A survey vehicle's velocity log looks down through the pressure hull. This part carries the log and closes the hull round it. Sizes in mm; the datum is the face the log sits on, 123 from the hull's axis.

- Hull: 6061-T6 tube, 230 outside, 6 wall, with a round opening of 124. The joint is permanent and watertight.
- Log: flange 124; spigot 79.9, 15 long, for a bore of 80. Its O-ring lies 6 to 11 behind the face. The body behind is 74 across.
- Six M5 screws on a 107 circle, the first 30° from the hull's length, reach 8 past the face.
- Other equipment begins 51 behind the face. Its rack slides in along the hull on two runners, which pass the opening 63 to 81 to each side of the middle, 0.3 off the tube's bore.
- Sea pressure 30 bar, 38 at proof, when the plain hull wall bears a hoop stress of 71 MPa. Beside a weld this alloy yields at 110.
- 15 a year.

The part must hold a seal and also replace the strength that the opening takes out of the hull. I turn it from 6061-T6, so that it welds to the tube.

The opening removes 124 × 6 = 744 mm² of wall in a lengthwise section. A ring with a wall of about 21, 40 long, puts back 2 × 20.9 × 40 = 1,670 mm². That wall also gives the M5 holes 11 of metal toward the bore.

The length comes from the tube's curve. At the sides its inner surface lies 33.4 behind the face, so 40 leaves 6.6 standing inside for a second weld, and 11 free before the equipment. The rack's runners pass only 1.1 from the ring's sides, where a fillet would stop them. So the tube's opening is bevelled, the two welds meet right through the wall, and the inner one is ground flush with the tube's bore where the runners pass.

The outside is 123.8, for 0.1 of play all round. The bore is 80 for the first 18, with a tapered mouth for the O-ring, and 82 behind. The threads are blind, 11.5 deep, so no screw opens a way into the hull.

Welding can pull the bore out of round, and the log's spigot has only 0.05 of play a side. So I leave 1 of metal in the bore and on the face, and cut both to size, and the M5 holes, after welding.

The part in build123d (millimetres):

```python
"""Log seat."""

import functools
from typing import NamedTuple
from build123d import *

HULL_R = 115
LOG_D = 124
LOG_BORE = 80
LOG_PCD = 107
LOG_SEAT_L = 40
SEAT_DECK = 18
LOG_SEAT_WALL = 21
PITCH = {2.5: 0.45, 3: 0.5, 4: 0.7, 5: 0.8, 6: 1, 8: 1.25, 10: 1.5, 14: 1, 16: 1.5}


def outline(points, plane=Plane.XY):
    """A closed outline; a third number is the radius of the arc that ends at that point."""
    with BuildSketch(plane) as sketch:
        with BuildLine():
            for a, b in zip(points, [*points[1:], points[0]]):
                if len(b) == 2:
                    Line(a[:2], b)
                elif abs(b[2]) < 2 * HULL_R or plane != Plane.XY:
                    RadiusArc(a[:2], b[:2], b[2])
                else:  # an arc whose centre lies beyond the axis revolves better as a spline
                    arc = RadiusArc(a[:2], b[:2], b[2], mode=Mode.PRIVATE)
                    Spline(*[arc @ (k / 8) for k in range(9)])
        make_face()
    return sketch.sketch


def circle_of(pcd, count, first=0):
    return [Rot(0, 0, first + 360 * k / count) * Pos(pcd / 2, 0, 0) for k in range(count)]


class Drilled(NamedTuple):
    """A drilled hole; at is its mouth, with z pointing out."""
    at: Location
    d: float
    depth: float
    pitch: float = 0
    thread: float = 0
    sink: float = 0


def tapped(at, size, thread, pitch=None, depth=None):
    """A tapped hole, drilled two pitches past its thread unless a depth is given."""
    pitch = pitch or PITCH[size]
    return Drilled(at, size, depth or round(thread + 2 * pitch, 1), pitch, thread)


@functools.cache
def hole_section(d, depth, pitch, thread, sink):
    core = (d - pitch) / 2
    mouth = [(1, sink / 2), (0, sink / 2), ((d - sink) / 2, d / 2)] if sink else [(1, d / 2)]
    run_out = [(-thread, d / 2), (-thread, core)] if pitch else []
    return outline([(1, 0), *mouth, *run_out, (-depth, core), (-depth - 0.6 * core, 0)], Plane.ZX)


def drill(holes):
    """Cuts the holes from the part that is being built."""
    add([h.at * Solid.revolve(hole_section(*h[1:]).face(), 360, Axis.Z) for h in holes], mode=Mode.SUBTRACT)


class Seat(NamedTuple):
    """A nozzle welded through the hull's tube; z = 0 is the face that the log is screwed to. z points out of the hull, which is down in the vehicle, and x along it."""
    d: float
    bore: float
    length: float
    pcd: float
    wall: float

    @property
    def outside(self):
        r = self.d / 2 - 0.1
        return [(0, r - 0.5), (-0.5, r), (0.5 - self.length, r), (-self.length, r - 0.5)]

    @property
    def inside(self):
        r, room = self.bore / 2, self.d / 2 - self.wall
        return [(0, r + 1), (-3, r), (-SEAT_DECK, r), (-SEAT_DECK, room), (-self.length, room)]

    @property
    def holes(self):
        return [tapped(p, 5, 11.5) for p in circle_of(self.pcd, 6, 30)]


LOG_SEAT = Seat(LOG_D, LOG_BORE, LOG_SEAT_L, LOG_PCD, LOG_SEAT_WALL)
seat = LOG_SEAT

with BuildPart() as part:
    revolve(outline([*seat.outside, *seat.inside[::-1]], Plane.ZX), Axis.Z)
    drill(seat.holes)

result = part.part
```
